Two of these stand on a roller's shaft. They are its end wheels, one is also its driven gear, and rubber bands stretched between them sweep up 30 mm cubes.

- Driving pinion: module 4, 12 teeth, 20 degrees, tip radius 27.7 mm, 10 mm wide, on an axis 48 mm away. The ratio is 1 to 1, and the torque at most 0.13 N m.
- Shaft: 8 mm in diameter, with a flat 3 mm from its axis. The gear must slide on from the end; a collar stops it inboard.
- Room along the shaft: 14 mm.
- The bands, 1.2 mm thick, hook round the gear through its tooth gaps and must not be pinched in the mesh. On both gears they must lie at the same angle.
- Teeth may strike cubes.
- Two a year, indoors.

The pinion fixes module and tooth count; what is left to settle is the bands' room. I cut the tooth gaps down to a radius of 18.6 mm. The pinion's tips reach to 48 - 27.7 = 20.3 mm from this axis, so 1.7 mm stay free, and a 1.2 mm band at the root passes through the mesh untouched.

Teeth this coarse print well in PETG, flat on the bed, with five walls round a 40 percent filling. They are lightly loaded: 4.7 N at a tip bends a tooth with under 1 MPa. They are 0.5 mm thinner than theory, which gives backlash for a print's errors, and their tips are rounded by 0.8 mm where they strike cubes.

The gear is 12 mm wide, a little more than the pinion, so small errors along the shaft cost no contact. Its D-shaped bore slides over the flat with about 0.1 mm of play. A tooth gap is centred on the flat, so two equal gears line up.

The model, in FreeCAD:

```python
"""Roller gear."""

import FreeCAD as App
import Part
from FreeCAD import Vector
from math import acos, cos, degrees, pi, radians, sin, tan

MODULE, GEAR_TEETH, GEAR_TIP_R, GEAR_ROOT_R, GEAR_PLAY, GEAR_ROUND = 4, 12, 27.7, 18.6, 0.5, 0.8  # contact ratio 1.2
WHEEL_W = 12
ROLLER_D = 8
ROLLER_FLAT = 3


def polar(r, angle):
    return Vector(r * cos(radians(angle)), r * sin(radians(angle)), 0)


def rounded_flank(points, side, tip_r, tip_round):
    """A tooth's flank and the arc that rounds it into the tip circle, with the arc's end."""
    curve = Part.BSplineCurve()
    curve.interpolate(points)
    flank = curve.toShape()

    def inward(u):
        tangent = flank.tangentAt(u)
        return Vector(tangent.y, -tangent.x, 0) * side

    # the arc's centre lies tip_round inside both the flank and the tip circle
    start, end = curve.FirstParameter, curve.LastParameter
    low, high = start, end
    for _ in range(60):
        u = (low + high) / 2
        centre = flank.valueAt(u) + inward(u) * tip_round
        if centre.Length < tip_r - tip_round:
            low = u
        else:
            high = u

    outward = centre * (1 / centre.Length)
    middle = outward - inward(u)
    middle.normalize()
    tip = outward * tip_r
    arc = Part.Arc(flank.valueAt(u), centre + middle * tip_round, tip)
    return [curve.toShape(start, u), arc.toShape()], tip


def toothed(module, teeth, tip_r, root_r, play, tip_round):
    """The section of an involute wheel of 20 degrees, with a gap on X."""
    pitch_r = module * teeth / 2
    base_r = pitch_r * cos(radians(20))
    roll = lambda r: tan(acos(base_r / r)) - acos(base_r / r)
    half = lambda r: degrees((pi * module / 2 - play) / 2 / pitch_r + roll(pitch_r) - roll(r))
    radii = [base_r + (tip_r - base_r) * k / 4 for k in range(5)]

    tooth = []
    tips = []
    for side in (1, -1):
        points = [polar(r, side * half(r)) for r in radii]
        edges, tip = rounded_flank(points, side, tip_r, tip_round)
        tooth += edges
        tips.append(tip)
        tooth.append(Part.LineSegment(points[0], polar(root_r, side * half(base_r))).toShape())
    tooth.append(Part.Arc(tips[0], Vector(tip_r, 0, 0), tips[1]).toShape())

    # the root between this tooth and the next
    pitch = 360 / teeth
    tooth.append(Part.Arc(polar(root_r, half(base_r)),
                          polar(root_r, pitch / 2),
                          polar(root_r, pitch - half(base_r))).toShape())

    outline = [edge.rotated(Vector(0, 0, 0), Vector(0, 0, 1), (k + 0.5) * pitch)
               for k in range(teeth) for edge in tooth]
    return Part.Face(Part.Wire(Part.sortEdges(outline)[0]))


def d_shaft(d, flat, length):
    """A shaft centred on the origin with its flat toward +X."""
    shaft = Part.makeCylinder(d / 2, length, Vector(0, 0, -length / 2))
    return shaft.cut(Part.makeBox(d, d, length, Vector(flat, -d / 2, -length / 2)))


section = toothed(MODULE, GEAR_TEETH, GEAR_TIP_R, GEAR_ROOT_R, GEAR_PLAY, GEAR_ROUND)
section.translate(Vector(0, 0, -WHEEL_W / 2))
wheel = section.extrude(Vector(0, 0, WHEEL_W))
wheel = wheel.cut(d_shaft(ROLLER_D + 0.15, ROLLER_FLAT + 0.08, 2 * WHEEL_W))

result = wheel
Part.show(result)
```
